We need a hose connection for the side of a hydraulic cylinder's barrel. There are two on each cylinder, so 3,000 a year.

Distances are from the barrel's axis. The steel barrel is 60.3 mm outside, with a wall of only 4.75 mm. At each port a 24 mm cutter has sunk a flat to 29.15 mm from the axis, round an 8 mm oil hole. The part stands there, square to the barrel, for good.

The hose has a G3/8 stud end with 12 mm of thread and seals on the part's outer face. That face may be at most 55 mm from the axis.

Oil is at 207 bar, with a proof test at 310 bar. Assume that it gets under the part as far as the joint round its foot. The outside sees rain and mud.

The barrel's wall would hold only three and a half turns of G3/8, so the thread needs a boss of its own. I turn it from S355 bar, which welds well to the barrel, and drill, tap and part it off in one set-up.

It is 17.35 mm high. The 12 mm stud therefore ends over 5 mm above the barrel's flat, and the tap can run right through. The outer face lies 46.5 mm from the axis.

The foot is a 23.8 mm neck that drops into the 24 mm spot face and locates the boss for welding. Above it a 45 degree cone widens to a 28.5 mm head, which gives the hose's seal a broad flat face and leaves a corner underneath for the fillet weld. Oil under the neck lifts it with 20.7 × 445 = 9.2 kN, and with 31 × 445 = 13.8 kN in the proof test, all carried by that weld. A countersink to 17 mm clears the first thread.

CAD program (FreeCAD, mm):

```python
"""Port boss. Z = 0 is its outer face, 46.5 mm from the barrel's axis; the foot is at Z = -17.35."""

import FreeCAD as App
import Part
from FreeCAD import Vector

EDGE = 0.5  # chamfer on turned edges
BARREL_D = 60.3
SPOT_D, SPOT_DEPTH = 24, 1  # spot face that locates each boss
BOSS_D, BOSS_L, BOSS_TOP = 28.5, 13, 46.5  # BOSS_TOP is from the barrel's axis
BOSS_NECK_D = SPOT_D - 0.2  # under the weld
BOSS_NECK_Z = -BOSS_L - (BOSS_D - BOSS_NECK_D) / 2
BOSS_H = BOSS_TOP - BARREL_D / 2 + SPOT_DEPTH
PORT_D = 16.662
PORT_MOUTH = 17  # ISO 1179-1: tapped right through for a 12 mm stud, whose seal lies on the face

profile = [
    (PORT_D / 2, -BOSS_H),
    (BOSS_NECK_D / 2, -BOSS_H),
    (BOSS_NECK_D / 2, BOSS_NECK_Z),
    (BOSS_D / 2, -BOSS_L),
    (BOSS_D / 2, -EDGE),
    (BOSS_D / 2 - EDGE, 0),
    (PORT_MOUTH / 2, 0),
    (PORT_D / 2, -(PORT_MOUTH - PORT_D) / 2),
]
points = [Vector(x, 0, z) for x, z in profile]
face = Part.Face(Part.makePolygon(points + points[:1]))
boss = face.revolve(Vector(0, 0, 0), Vector(0, 0, 1), 360)

result = boss
Part.show(result)
```
